At the top of a pen's cap, this bright end piece also holds the pocket clip. Zero is the face that bears on the clip's eye; plus runs into the cap.

- Eye: 1 mm thick, 10.5 mm hole, 13 mm outside. On its outer side a key 1.85 mm wide and 1.03 mm long, 5.33 mm from the axis at its nearest, must be held against turning.
- Cap tube: brass, bore 10.3 mm H7, 0.35 mm wall, starting at 1 mm.
- The closed nose of a plastic liner, 9.2 mm across, stands from 7.5 mm out to -2 mm. Beyond 7.5 mm the liner widens to fill the tube.
- A 10 N lift, 39 mm along the clip, tries to lever the piece out.
- Pocket wear and sweat; 200 a year.

The liner's nose passes the clamping face, so the piece must be hollow. A 9.35 mm hole, 9.2 mm deep, clears the nose by 0.2 mm at its end. Its drill point leaves 0.6 mm of metal under the top.

The spigot is 10.35 mm h7 and 7 mm long, 6 mm of it in the tube. In the loosest pair 0.014 mm of interference is left, an estimated 150 N. The clip levers with about 390 Nmm/11.6 mm = 34 N, so neither glue nor thread is needed.

The head is 12.2 mm across, wide enough to clamp the eye, and tapers to a rounded top 4.5 mm out. A 2 mm cutter mills the notch for the key, with its floor 5.25 mm from the axis; 0.58 mm stays between it and the hole.

C360 brass is turned in two set-ups, milled, polished and chromed, with the spigot left unplated.

The part in OpenSCAD (millimetres):

```openscad
// Finial.

$fn = 96;

LEAD_IN = 0.2;  // chamfer on what is pressed in
PRESS = 0.05;
DRILL_POINT = 140;
CAP_TUBE_BORE = 10.3;
FINIAL_L = 4.5;
FINIAL_D = 12.2;
FINIAL_RIM_L = 0.2;
FINIAL_TOP_D = 9.2;
FINIAL_R = 1;
FINIAL_SPIGOT_D = CAP_TUBE_BORE + PRESS;
FINIAL_SPIGOT_L = 7;
FINIAL_HOLE_D = 9.35;  // room for the insert's closed end
FINIAL_HOLE_L = 9.2;
NOTCH_W = 2;  // under the clip's tail; it takes the eye's key
NOTCH_L = 1.1;
NOTCH_FLOOR = 5.25;

function point_length(d) = d / 2 / tan(DRILL_POINT / 2);

notched = true;

floor = FINIAL_SPIGOT_L - FINIAL_HOLE_L;

// Arc that rounds the edge between the flat end and the conical flank
function end_fillet(steps = 16) =
    let (
        flank = atan2(FINIAL_L - FINIAL_RIM_L, (FINIAL_D - FINIAL_TOP_D) / 2),
        x = FINIAL_TOP_D / 2 - FINIAL_R * tan(flank / 2),
        z = -FINIAL_L + FINIAL_R
    )
    [for (i = [0 : steps])
        let (a = -90 + flank * i / steps)
        [x + FINIAL_R * cos(a), z + FINIAL_R * sin(a)]];

module body() {
    rotate_extrude()
        polygon(concat(
            [[0, -FINIAL_L]],
            end_fillet(),
            [
                [FINIAL_D / 2, -FINIAL_RIM_L],
                [FINIAL_D / 2, 0],
                [FINIAL_SPIGOT_D / 2, 0],
                [FINIAL_SPIGOT_D / 2, FINIAL_SPIGOT_L - LEAD_IN],
                [FINIAL_SPIGOT_D / 2 - LEAD_IN, FINIAL_SPIGOT_L],
                [FINIAL_HOLE_D / 2, FINIAL_SPIGOT_L],
                [FINIAL_HOLE_D / 2, floor],
                [0, floor - point_length(FINIAL_HOLE_D)]
            ]
        ));
}

module notch() {
    translate([0, NOTCH_FLOOR, 0])
        rotate([-90, 0, 0])
            linear_extrude(NOTCH_W)
                hull()
                    for (side = [-1, 1])
                        translate([0, side * (NOTCH_L - NOTCH_W / 2)])
                            circle(d = NOTCH_W);
}

module finial() {
    difference() {
        body();
        if (notched) notch();
    }
}

finial();
```
